- A round cover that marks a service point on the outside of a rocket's interstage skirt.
- It lies on a white-painted aluminium skin that curves about one axis only, with an outer radius of 1,750 mm.
- Three bought fittings sit on it, each with a foot 50 mm round the skirt and 70 mm up its slope. From the cover's centre, two hinges are 55 mm to either side and 135 mm up; a latch is 135 mm down.
- At least half of each foot must bear on the cover.
- It carries no flight load beyond its own weight and the fittings', 90 g each.
- Outdoors on the launch site, then one ascent.
- One a year.

The fittings set the diameter. With a 300 mm disc, 55 % of each hinge foot lies on metal; with 280 mm it would be about 40 %, which is too little. The latch foot, on the centre line, has more.

The curve can't be ignored: a flat disc of this size would stand 6.4 mm off the skin at its sides. So I cut the blank by laser and roll it about one axis, to an inner radius of 1,750.05 mm, and it lies close all over.

Sheet of 2 mm is enough for a cover that carries only its fittings, and it rolls easily. I choose 5052 because it can be welded to the aluminium skin and takes the same paint.

CAD program (FreeCAD, mm):

```python
"""Skirt door. Rolled about y, its inside on the origin."""

import FreeCAD as App
import Part
from FreeCAD import Vector

SKIRT_BEND = 1750
DOOR_T, DOOR_BEND = 2, SKIRT_BEND + 0.05

wide, long = 300, 300
door = Part.makeCylinder(wide / 2, 40, Vector(0, 0, -20))

axis_start = Vector(0, -long, -DOOR_BEND)
along_y = Vector(0, 1, 0)
outside = Part.makeCylinder(DOOR_BEND + DOOR_T, 2 * long, axis_start, along_y)
inside = Part.makeCylinder(DOOR_BEND, 2 * long, axis_start, along_y)
door = door.common(outside).cut(inside)

result = door
Part.show(result)
```
